At each rear corner of a folding frame, the lower edge of a net must be tied to the frame's rail. Customers undo this tie by hand to fold the frame, so it has to open and close many times without tools.

The rail is a 13 mm tube, and right at this spot it bends through 90 degrees in the level plane, with a 26 mm radius on its centreline. Measured from the rail's axis, the net's hem lies 8 mm higher, and the mesh hangs just outside the bend. You may sew to the lowest 30 mm of the mesh. A ball that hits the net pulls with about 5 N.

Two for each product, so 12,000 a year, used indoors.

Hook-and-loop tape opens by hand and can be sewn straight to the mesh. The tab is one strip, 25 mm wide and 1 mm thick. One leg is sewn to the net, the strip goes round the rail, and the other leg closes on the first. The legs meet with the same face of the strip, the one toward the rail, so this must be tape with hooks and loops mixed on one face. Tape with hooks on one side and loops on the other wouldn't close here.

The bend decides the loop. A straight loop 25 mm wide round a curved tube must span more than 13 mm: from the outer crest, 32.5 mm from the bend's centre, to the inner side at the tape's edges, 15.0 mm from it. That is 17.5 mm. I give the loop an inside radius of 9.5 mm, so 19 mm across, and it closes without creasing.

Both legs end 36 mm from the rail's axis, which puts 28 mm on the mesh. The closing leg lies flat for about 15 mm; over 25 mm of width, 5 N is only 0.014 MPa on the hooks. Strips are cut on a steel-rule die.

CAD program (CadQuery, mm):

```python
"""Corner tab: a strip of hook-and-loop tape with a loop wide enough for the rail's bend.

The loop's axis is the y axis, at the height of the rail's axis. The legs point to -x, which is up on the product, and +z faces the net.
"""

from math import cos, radians, sin
import cadquery as cq

LOOP_SLANT = 50
TAPE_T = 1
GLUE = 0.02
TAB_W = 25
TAB_H = 36
CORNER_TAB_R = 9.5


def polar(radius, angle, center=(0, 0)):
    """The point at an angle from +z towards +x."""
    return center[0] + radius * sin(radians(angle)), center[1] + radius * cos(radians(angle))


def pocket(radius, thickness, leg):
    """The profile of a closed pocket: round the bar, and back to lie under the cloth that it came from for leg from the bar's axis."""
    slant, middle, turn = radians(LOOP_SLANT), radius + thickness / 2, 1.5 * thickness
    flat = (middle * (1 + cos(slant)) - turn * (1 - cos(slant)) - thickness - GLUE) / sin(slant)
    crease = (-(middle + turn) * sin(slant) - flat * cos(slant), flat * sin(slant) - (middle + turn) * cos(slant))
    outer, wrap = radius + thickness, 180 + LOOP_SLANT
    return (
        cq.Workplane("XZ")
        .moveTo(-leg, outer)
        .lineTo(0, outer)
        .threePointArc(polar(outer, wrap / 2), polar(outer, wrap))
        .lineTo(*polar(thickness, LOOP_SLANT, crease))
        .threePointArc(polar(thickness, LOOP_SLANT / 2, crease), polar(thickness, 0, crease))
        .lineTo(-leg, crease[1] + thickness)
        .lineTo(-leg, crease[1] + 2 * thickness)
        .lineTo(*polar(2 * thickness, 0, crease))
        .threePointArc(polar(2 * thickness, LOOP_SLANT / 2, crease), polar(2 * thickness, LOOP_SLANT, crease))
        .lineTo(*polar(radius, wrap))
        .threePointArc(polar(radius, wrap / 2), (0, radius))
        .lineTo(-leg, radius)
        .close()
    )


result = pocket(CORNER_TAB_R, TAPE_T, TAB_H).extrude(TAB_W / 2, both=True)
```
